Each corner block of a spraying drone's frame has a well in its top face where power leads turn. Design the cover that keeps fingers, straw and most of the wash water out, and comes off for service.

Take one corner of the block's top face as datum. From there the face is flat for at least 44 mm in x and 49 mm in y, and it runs on flush under the head of a hinge pin. The well's mouth spans x 6 to 36 and y 8 to 40. Two M3 threads, 6 mm deep, are at (4, 4) and (40, 40). The pin's head starts at x = 59.

Two of the blocks are mirror images of the other two, and one cover should serve all four. It carries no load beyond a hand leaning on it. It lives outdoors, in chemical mist. We build 300 aircraft a year with four covers each: 1,200.

A flat plate is enough, since the cover only bridges a 30 × 32 mm mouth and meets a hand's weight at most. I make it 1.5 mm 5052, which stands up to weather well, cut by laser, tumbled to take off the edges and anodised.

The plate is 44 mm square with 3 mm corners. It stays on the flat and overlaps the mouth by at least 4 mm all round.

The two screws lie on the square's diagonal. With no countersinks and no bends, both faces are alike, so the same plate turns over to fit the mirrored blocks. The 3.4 mm holes leave 2.3 mm of metal to the edges.

There is no seal. The plate sheds water, but some will pass, and the well has to drain elsewhere.

The part in CadQuery (millimetres):

```python
"""Root cap. Covers the well in a corner block, and is turned over for the mirrored blocks.

The origin is on the hinge pin's axis, halfway through the plate; the brief's corner is at x = -68, y = -36.
"""

import cadquery as cq

POST_X0 = -68
POST_Y0 = -36
CAP_SIZE, CAP_SCREWS, ROOT_CAP_T = (44, 44), ((-64, -32), (-28, 4)), 1.5

cap = (
    cq.Workplane("XY", origin=(POST_X0, POST_Y0, 0))
    .box(*CAP_SIZE, ROOT_CAP_T, centered=(False, False, True))
    .edges("|Z")
    .fillet(3)
    .faces(">Z")
    .workplane(origin=(0, 0, 0))
    .pushPoints(CAP_SCREWS)
    .hole(3.4)
)

result = cap
```
